A pool robot's filter basket, of polypropylene, needs a grip to lift it by and a tie between its long walls, which blocked cloth pushes apart with 0.1 bar over 239 x 170 mm each. Take z from the underside of the basket's top flange and y from its middle. A fin on each long wall faces inward; its edge lies at y ±22 at z -170 and ±23.8 at z -12, with a vee 2.4 mm wide and 0.7 mm deep along it. A rubber flap in the floor swings up to z -140. The closed lid leaves at least 20 mm above the flange. The lifted basket, full of water, weighs about 25 N. With two baskets in each robot, 24,000 pieces are needed a year.

One wall takes 239 x 170 x 0.01 = 406 N. Even if the tie carried it all, a web 2.4 mm thick would see only 406/(101 x 2.4) = 1.7 MPa below its finger notch. So one flat moulding can be both tie and grip.

It is polypropylene like the basket, so the two can be welded. The web's edges are pointed to lie in the fins' vees, which locate it while 113 mm of each edge is welded: 3.6 N/mm at worst. It ends at z -125, 15 mm above the flap's swing.

Above the web an arch 8 mm wide and 3.6 mm thick rises to z 14, under the lid. A notch 36 mm wide and 20 mm deep in the web leaves 34 mm of height for a finger. The mould parts in the middle plane.

CAD program (FreeCAD, mm):

```python
"""Filter bail. An arch across the basket's mouth, to hook a finger under. Its web ties both long walls together when the cloth is blocked, and ends over the flap's swing."""

import math
import FreeCAD as App
import Part
from FreeCAD import Vector

DRAFT = 1
FILTER_DEPTH = 172
FILTER_WALL = 2
FIN_EDGE, FIN_VEE = (22, 23.8), 0.7  # y of the fins' edges, at the floor and under the bail; depth of the vee along them
BAIL, BAIL_Y, BAIL_Z = (8, 3.6), 28, (-12, 14)  # width and thickness; half the width over its legs; foot and crest
DIVIDER_T, DIVIDER_Z, FINGER_NOTCH = 2.4, (-125, -4), (36, 20)  # the bail's web: thickness; foot and top; width and depth of its notch


def rise(length, angle=DRAFT):
    return abs(length) * math.tan(math.radians(angle))


def half_turn(*shapes):
    """The shapes, and their twins at the other end or side."""
    return [*shapes, *[shape.rotated(Vector(0, 0, 0), Vector(0, 0, 1), 180) for shape in shapes]]


def arch(x, y, z, r):
    """The outline of an arch in the plane at x, from the bail's foot up to z, with half width y and corners r."""
    foot = BAIL_Z[0]
    k = r * (1 - math.sqrt(0.5))
    a, b, c = Vector(x, -y, foot), Vector(x, -y, z - r), Vector(x, r - y, z)
    d, e, f = Vector(x, y - r, z), Vector(x, y, z - r), Vector(x, y, foot)
    return Part.Wire([
        Part.LineSegment(a, b).toShape(),
        Part.Arc(b, Vector(x, k - y, z - k), c).toShape(),
        Part.LineSegment(c, d).toShape(),
        Part.Arc(d, Vector(x, y - k, z - k), e).toShape(),
        Part.LineSegment(e, f).toShape(),
        Part.LineSegment(f, a).toShape(),
    ])


def pad(y, z, r, length, draft=DRAFT):
    """An arched block or pocket, from the plane at x = 0, that narrows by its draft."""
    less = rise(length, draft)
    return Part.makeLoft([arch(0, y, z, r), arch(length, y - less, z - less, r - less)], True, True)


def fin_edge(z):
    foot, top = FILTER_WALL - FILTER_DEPTH, BAIL_Z[0]
    return FIN_EDGE[0] + (FIN_EDGE[1] - FIN_EDGE[0]) * (z - foot) / (top - foot), z


def fin_vees():
    """The web's pointed edges, and the vees in the fins that locate them."""
    sections = []
    for y, z in (fin_edge(DIVIDER_Z[0]), fin_edge(BAIL_Z[0])):
        points = [Vector(-DIVIDER_T / 2, y, z), Vector(0, y - FIN_VEE, z), Vector(DIVIDER_T / 2, y, z), Vector(0, y + FIN_VEE, z)]
        sections.append(Part.makePolygon(points + points[:1]))
    return half_turn(Part.makeLoft(sections, True, True))


(w, t), (foot, crest), (low, top), (notch, deep) = BAIL, BAIL_Z, DIVIDER_Z, FINGER_NOTCH
side = [fin_edge(low), fin_edge(foot), (BAIL_Y - t / 2, foot), (BAIL_Y - t / 2, top)]

outer = [pad(BAIL_Y, crest, 18, i * w / 2) for i in (1, -1)]
inner = [pad(BAIL_Y - t, crest - t, 18 - t, i * w / 2, -DRAFT) for i in (1, -1)]
bail = outer[0].fuse(outer[1]).cut(inner[0].fuse(inner[1])).removeSplitter()

points = [Vector(-DIVIDER_T / 2, y, z) for y, z in side + [(-y, z) for y, z in side[::-1]]]
web = Part.Face(Part.makePolygon(points + points[:1])).extrude(Vector(DIVIDER_T, 0, 0))
finger = Part.makeBox(DIVIDER_T, notch, 2 * deep, Vector(-DIVIDER_T / 2, -notch / 2, top - deep))
finger = finger.makeFillet(12, [e for e in finger.Edges if e.BoundBox.XLength > DIVIDER_T / 2])
web = web.cut(finger)

bail = bail.fuse(web).removeSplitter()
bail = bail.multiFuse(fin_vees()).removeSplitter()

result = bail
Part.show(result)
```
